Please cover the wheel screw on a pool robot's wheel. Take the flat face round the wheel's centre as datum; it is a ring 21.8 mm across and lies 5 mm below the rim, and the spokes round it lie 2 mm deeper. In it is a well of 9 mm radius, 5.5 mm deep. The screw's head comes to 0.5 mm below the face, on a 12 mm washer; the wheel can slide 0.5 mm inward on its axle, which brings the head level with the face. Two opposite slots, 5.8 mm wide, pass through the well's floor from a flat inner wall, 6.6 mm from the axis, to 8.9 mm radius, and their outer walls end in a square edge 10 mm below the face. A notch in the face, 5 mm wide and 1 mm deep, runs right through the ring for a blade, in line with one slot.

The cover carries no load but knocks. It must snap in by thumb and come off with a screwdriver, many times. It sits in chlorinated water and sun. Yearly need: 200,000.

The cap should hold by its own spring and release when a blade lifts it, without breaking. PP bends repeatedly without cracking and stands the water, so it is injection moulded in that, in a UV-stabilised grade, as plain PP turns brittle in the sun.

A disc 22 mm across covers the well and the blade's notch, in which a blade reaches 2.25 mm under its edge before it meets the leg. It is 1.5 mm high at the start of its crown and 1.9 mm at the centre, well inside the 5 mm dish. A flat underside would clear the screw's head by 0.5 mm, but by nothing when the wheel slides inward. So the underside has a recess over the head, 10 mm across and 0.5 mm deep, which keeps 0.5 mm free even then and leaves at least 1.2 mm of disc.

Two legs, 5 mm wide and 1.5 mm thick, go through the slots. Their barbs reach 9.4 mm radius and hook 0.5 mm under the slots' edge. With curved inner faces they would jam on the way in: at the legs' edges the barbed ends would be 2.11 mm deep, and the slots are only 1.98 mm. So the legs' inner faces are flat, 7.25 mm from the axis at the root and 7.4 mm at the tip; the barbed ends are 1.72 mm deep at those edges and pass. With flat inner faces, the legs' outer faces lie up to 0.8 mm from the neutral axis. Bending a 10 mm leg by 0.5 mm strains it there by 3 x 0.8 x 0.5 / 10² = 1.2%, which PP takes. The barbs' upper faces slope, so a firm lift cams them out. Two slides in the mould free them.

The part in CadQuery (millimetres):

```python
"""Hub cap."""

import math
import cadquery as cq

DRAFT = 1
SLIGHT = 0.6  # draft of the legs' sides
WHEEL_W = 37
DISH = 5
CAP_D = 22
CAP_T = 1.5
WELL_R = 9
WELL_SKIRT = 22
CAP_LEG_W = 5
CAP_LEG_T = 1.5
CAP_BARB = 0.5
CAP_RECESS_D = 10  # over the screw's head, which comes level with the face when the wheel slides inward
CAP_RECESS = 0.5


def lean(height, draft=DRAFT):
    return abs(height) * math.tan(math.radians(draft))


def turned(points):
    """A solid of revolution about Z from its half section, as (r, z)."""
    return cq.Workplane("XZ").polyline(points).close().revolve(360, (0, 0, 0), (0, 1, 0))


def block(x, y, z0, z1, draft=DRAFT):
    """A drafted block that reaches x and y to each side at z0, narrower toward z1."""
    less = lean(z1 - z0, draft)
    return (
        cq.Workplane("XY", origin=(0, 0, z0))
        .rect(2 * x, 2 * y)
        .workplane(offset=z1 - z0)
        .rect(2 * (x - less), 2 * (y - less))
        .loft(ruled=True)
    )


def make_hub_cap():
    long = WHEEL_W - DISH - WELL_SKIRT + 0.15
    r = WELL_R - 0.25
    tip = r + 0.15 + CAP_BARB
    legs = (
        turned([(0, 0), (r, 0), (r, 0.25 - long), (tip, -long - 0.2), (tip, -long - 0.6), (r - 0.3, -long - 2.8), (0, -long - 2.8)])
        .intersect(block(CAP_D, CAP_LEG_W / 2, 1, -long - 3, draft=SLIGHT))
        .cut(block(r - CAP_LEG_T + 0.15, CAP_LEG_W, -long - 3, 1, draft=SLIGHT))  # flat inner faces let the barbed ends through the slots
    )
    face = turned([(0, CAP_RECESS), (CAP_RECESS_D / 2 - 0.1, CAP_RECESS), (CAP_RECESS_D / 2, 0), (CAP_D / 2, 0), (CAP_D / 2, CAP_T - 0.7), (CAP_D / 2 - 1.5, CAP_T), (0, CAP_T + 0.4)])
    return face.union(legs)


result = make_hub_cap()
```
